A rubber seal in the end of a turning wheel hub needs a stiff core, one for each of 200,000 units a year. Heights count from the shoulder in the hub on which the core rests. The seat round it is 68 mm across and 5.2 mm deep, and a steel ring closes it above. The shoulder's inner edge is 63.2 mm across. Rubber is to be moulded round the core: about 0.85 mm thick outside and over its top edge, ending clear of the steel ring. From 0.3 to 2.6 mm up, a raised band of this rubber, moulded 68.3 mm across, grips the seat. Inside stands a fixed steel rim, 62 mm across, from 4.2 to 5.9 mm; the rubber lining beside it needs a 62.8 mm bore and about 1 mm of thickness. Sealing lips hang from the core's inner edge and run on a 51.6 mm sleeve. The seal is pressed in with grease on it and sees salt water on its outer side.

The rubber makes the fit in the hub, so the core needs only a press tool's accuracy. It is drawn from 0.61 mm DC01 sheet, pierced, and phosphated so that the rubber bonds.

An L section does both jobs: a disc that rests on the shoulder just inside its bend and carries the lips, and a wall that backs the rubber against the seat. The wall is 66.1 mm across outside. That leaves 0.95 mm to the seat, enough for the 0.85 mm cover and 0.1 mm of air above the band. The band is moulded 1.1 mm thick, so the seat squeezes it by 0.15 mm. Its inside is 64.9 mm across, which leaves 1.04 mm for the lining.

The wall is 3.9 mm high. With 0.85 mm of rubber on top, the seal ends at 4.75 mm, 0.45 mm short of the steel ring, so the ring cannot seat on rubber. The disc's bore is 56.8 mm, and from there the lips have 2.6 mm a side to reach the sleeve.

The model, in CadQuery:

```python
"""Inboard seal case."""

import cadquery as cq

IN_SEAT_R = 34
SHEET, BEND = 0.61, 0.7  # thickness and inside radius
COVER = 0.85  # rubber round the case
COVER_PLAY = 0.1  # above the band it stands clear of the seat, which makes room for the rubber that the fit displaces
IN_CASE_H, IN_CASE_BORE_R = 3.9, 28.4  # its rubber ends below the hub's face, so the steel ring above seats on steel alone
IN_WALL_OUTER_R = IN_SEAT_R - COVER_PLAY - COVER
IN_WALL_INNER_R = IN_WALL_OUTER_R - SHEET

# One thickness of sheet, with rounded bends
result = (
    cq.Workplane("XZ")
    .moveTo(IN_CASE_BORE_R, 0)
    .lineTo(IN_WALL_INNER_R - BEND, 0)
    .tangentArcPoint((IN_WALL_OUTER_R, SHEET + BEND), relative=False)
    .lineTo(IN_WALL_OUTER_R, IN_CASE_H)
    .lineTo(IN_WALL_INNER_R, IN_CASE_H)
    .lineTo(IN_WALL_INNER_R, SHEET + BEND)
    .tangentArcPoint((IN_WALL_INNER_R - BEND, SHEET), relative=False)
    .lineTo(IN_CASE_BORE_R, SHEET)
    .close()
    .revolve(360, (0, 0, 0), (0, 1, 0))
)
```
